A hollow knee axle of 22 mm ends in a M22 × 0.75 thread that stands 2.5 mm out of a prosthesis frame. The nut on it keeps the axle in place and sets 0.1 mm of play on each side of the knee, so it must hold its position without being drawn tight. A soft dust cap snaps over it: the cap's bead is 24.3 mm across and 0.9 mm high from the frame's face, and the room inside is 25.2 mm across. Allow 400 N of side thrust, sweat and dust. A battery slides through the axle, so nothing may cross the bore. Quantity: 400 a year.

With only 2.5 mm of thread to use, the nut is a flat ring 2.5 mm high that ends flush with the axle. The load is small: on 2 mm of full thread, 400 / (π × 22 × 2 × 0.5) = 6 MPa. So free-cutting stainless 303 is enough, turned from bar, and thread locker holds the setting.

The outside does the cap's work. A neck of 24.2 mm, 1 mm high, lets the bead settle under a 25 mm rim, which catches it by 0.35 mm a side. The rim's outer edge slopes at 25 degrees and spreads the bead as the cap is pushed on.

A hexagon would not fit in the cap. Instead a slot 2.5 mm wide and 0.8 mm deep is milled across the face, and the bore stays open. The flush axle fills the slot's middle and leaves a ring only 1 mm wide at the face, too narrow for the round pins of a pin spanner. So the nut takes a spanner with two flat lugs, 2.4 mm wide, that stand clear of the 22 mm thread.

The part in build123d (millimetres):

```python
"""Axle nut."""

import math
from build123d import *

AXLE_FLANGE_D = 25  # across the nut's rim
AXLE_D = 22
NUT_H = 2.5
NUT_SLOT = (2.5, 0.8)
NUT_NECK_D, NUT_NECK_H, SNAP_LEAD = 24.2, 1, 25  # the cap's bead snaps in here
DOWN = (Align.CENTER, Align.CENTER, Align.MAX)


def tan(degrees):
    return math.tan(math.radians(degrees))


def half_section(*points):
    """The outline, as radius and height, of a piece that is revolved about Z."""
    return Plane.XZ * Face(Wire.make_polygon(points))


def axle_nut_section():
    r = AXLE_FLANGE_D / 2
    return half_section((AXLE_D / 2, 0), (NUT_NECK_D / 2, 0), (NUT_NECK_D / 2, NUT_NECK_H), (r, NUT_NECK_H), (r, NUT_H - 1), (r - tan(SNAP_LEAD), NUT_H), (AXLE_D / 2, NUT_H))


with BuildPart() as nut:
    revolve(axle_nut_section(), Axis.Z)
    with Locations((0, 0, NUT_H)):  # for the spanner
        Box(2 * AXLE_FLANGE_D, *NUT_SLOT, align=DOWN, mode=Mode.SUBTRACT)

result = nut.part
```
